Two air cylinders of 20 mm bore lie side by side in an aluminium block, and we need the part that closes them at one end. On the block's 84 x 52 mm end face, with x and y from its centre, the bores are at x = ±19.5, y = 0. Air reaches each bore through its own 2.5 mm hole in the same face, at x = -7 and x = 32, so the part must also join each hole to its bore. Three M4 threads, 9.6 mm deep, are at x = 0, y = -10, 0 and 10. Either cylinder or both may be under pressure, at up to 8 bar. The part may stand out 10 mm at most. It gets wet, and we make 1,200 a year.

Each feed hole's far edge lies 13.75 mm from its bore's axis, so one O-ring of 28 mm inside diameter can surround both. I sink a 31 mm round pocket over each bore, 1.1 mm deep. It locates the 1.5 mm cord, squeezes it by about a quarter, and is itself the air path from hole to bore.

At 8 bar one pocket pushes with 755 mm² x 0.8 MPa = 604 N. With both under pressure the three screws share 1,208 N, about 400 N each. That is light for M4.

The pockets leave 8 mm between them, enough for the 4.5 mm screw holes. The outline is a 76 x 37 mm slot shape, which keeps 3 mm of sealing face round each pocket. It is milled from 6061, 8 mm thick, with heads sunk 4.4 mm and a 6 mm radius round the outer rim, then anodised.

The part in OpenSCAD (millimetres):

```openscad
// Far cover.

$fn = 96;

BORE_Y = 19.5;
FAR_R = 18.5;
FAR_T = 8;
FAR_FILLET = 6;
FAR_SCREW_Z = [-10, 0, 10];
FAR_CB = 4.4;
FAR_SEAL_D = 31;
FAR_SEAL_DEEP = 1.1;
CLEAR = 4.5;        // M4
COUNTERBORE = 7.5;  // M4
eps = 0.01;

// A clearance hole with the counterbore for a socket head, down from z = 0.
module screw_hole(through, head) {
    translate([0, 0, -through - eps])
        cylinder(d = CLEAR, h = through + 2 * eps);
    translate([0, 0, -head])
        cylinder(d = COUNTERBORE, h = head + eps);
}

// A disc with its top edge rounded.
module rounded_disc(r, h, fillet) {
    steps = $fn / 4;
    rotate_extrude()
        polygon(concat(
            [[0, 0], [r, 0]],
            [for (i = [0 : steps])
                let (a = 90 * i / steps)
                [r - fillet + fillet * cos(a), h - fillet + fillet * sin(a)]],
            [[0, h]]
        ));
}

difference() {
    hull()
        for (x = [-BORE_Y, BORE_Y])
            translate([x, 0, 0])
                rounded_disc(FAR_R, FAR_T, FAR_FILLET);

    // each holds an O-ring and joins a feed hole to its bore
    for (x = [-BORE_Y, BORE_Y])
        translate([x, 0, -eps])
            cylinder(d = FAR_SEAL_D, h = FAR_SEAL_DEEP + eps);

    for (y = FAR_SCREW_Z)
        translate([0, y, FAR_T])
            screw_hole(FAR_T, FAR_CB);
}
```
